A floor robot looks ahead with small infrared boards. Each carries a lamp, a phototransistor and, between them, a beacon receiver. This part keeps the lamp's light from reaching the other two directly. 300,000 are needed a year.

Datum: middle of the board's component face.
- Board 30 mm wide, 22 mm front to back.
- Lamp and phototransistor 9.5 mm to either side of the middle, receiver on the middle. All look forward over the front edge.
- Each component is up to 7.5 mm wide and 8 mm tall, and ends at least 2.5 mm ahead of the middle.
- A 2.4 mm hole, 3 mm behind the middle, takes the 2.2 mm screw that holds the board.
- Wires are soldered in a row 9 mm behind the middle; keep clear.
- Ribs beside the board stand 30.3 mm apart.
- A moving window comes within 13.2 mm ahead of the middle.
- Dry, dusty indoor air.

The job is to block infrared, and ordinary dark plastic can let it through. I use ABS filled with carbon black, injection moulded.

The part is a box, open toward the board and to the front, with 1.2 mm walls. Two inner walls make three chambers: 8.6 mm wide for lamp and phototransistor, centred on them, and 8 mm for the receiver. They are 8.5 mm high, which clears the 8 mm components. The foot lies flat on the board, so little light creeps under the walls.

The box runs 1.5 mm past the board's front edge, to 12.5 mm from the middle. That shades the gap before the window and still clears it.

A lug 1.5 mm thick reaches back over the board's hole, so the board's own screw holds both. It ends 6.5 mm behind the middle, short of the solder row. The chambers open down and forward, so the mould needs no slide: the core forms them and the walls have 0.6° of draft.

The part in build123d (millimetres):

```python
"""Eye shade."""

import math
from build123d import *

ADD = Mode.ADD
CUT = Mode.SUBTRACT
RIB_DRAFT = 0.6
SMALL_CLEAR_D = 2.4
EYE, EYE_HOLE_Y, EYE_LENS_X = (30.0, 22.0), 3.0, 9.5
SHADE_Y, SHADE_HIGH, SHADE_T, SHADE_LUG = (-12.5, -0.8), 9.7, 1.2, 1.5


def oblong(w, h, at=(0, 0), r=0, turn=0):
    with BuildSketch() as sketch:
        with Locations(at):
            RectangleRounded(w, h, r, rotation=turn) if r else Rectangle(w, h, rotation=turn)
    return sketch.sketch


def between(x0, x1, y0, y1, r=0):
    return oblong(abs(x1 - x0), abs(y1 - y0), ((x0 + x1) / 2, (y0 + y1) / 2), r)


def figure(*corners):
    """A polygon; a corner's third number is its radius."""
    points = [c[:2] for c in corners]
    clockwise = sum(a[0] * b[1] - a[1] * b[0] for a, b in zip(points, points[1:] + points[:1])) < 0
    with BuildSketch() as sketch:
        Polygon(*(points[::-1] if clockwise else points), align=None)
        for x, y, r in (c for c in corners if len(c) == 3):
            fillet(sketch.vertices().sort_by_distance((x, y, 0))[0], r)
    return sketch.sketch


def drafted(outline, z0, z1, lean=0.0):
    """The outline at z0, drawn up or down to z1; its walls lean in on the way."""
    way = math.copysign(1, z1 - z0)
    with BuildPart() as body:
        extrude(Pos(Z=z0) * outline, amount=abs(z1 - z0), dir=(0, 0, way))
        if lean:
            draft([f for f in body.faces() if abs(f.normal_at().Z) < 0.5], Plane.XY.offset(z0), way * lean)
    return body.part


def prism(outline, z0, z1, lean=0.0, mode=ADD, at=Location()):
    add(at * drafted(outline, z0, z1, lean), mode=mode)


def turned(*corners, arc=360.0):
    """A profile in radius and z, turned about z; an arc is centred on -y."""
    with BuildPart() as body:
        revolve(Rot(Z=-90 - arc / 2) * (Plane.XZ * figure(*corners)), Axis.Z, arc)
    return body.part


def lathe(*corners, at=(0, 0), mode=ADD, arc=360.0):
    add(Pos(*at) * turned(*corners, arc=arc), mode=mode)


def bore(d, z0, z1, at=(0, 0), lead=0.0):
    """A hole from z0 to z1, with a lead-in at z0."""
    mouth = [(d / 2 + lead, z0), (d / 2, z0 + math.copysign(lead, z1 - z0))] if lead else [(d / 2, z0)]
    lathe((0, z0), *mouth, (d / 2, z1), (0, z1), at=at, mode=CUT)


def shade_chambers():
    x, y = EYE[0] / 2 - SHADE_T, SHADE_Y[1] - SHADE_T
    inner = 2 * EYE_LENS_X - x
    spans = ((-x, -inner), (SHADE_T - inner, inner - SHADE_T), (inner, x))
    return [drafted(between(*span, SHADE_Y[0] - 1, y), 0, SHADE_HIGH - SHADE_T, RIB_DRAFT) for span in spans]


with BuildPart() as shade:
    prism(between(-EYE[0] / 2, EYE[0] / 2, *SHADE_Y), 0, SHADE_HIGH, RIB_DRAFT)
    prism(between(-4, 4, SHADE_Y[1] - 1, EYE_HOLE_Y + 3.5, 0.8), 0, SHADE_LUG)
    add(shade_chambers(), mode=CUT)
    bore(SMALL_CLEAR_D, 0, SHADE_LUG, (0, EYE_HOLE_Y))

result = shade.part
```
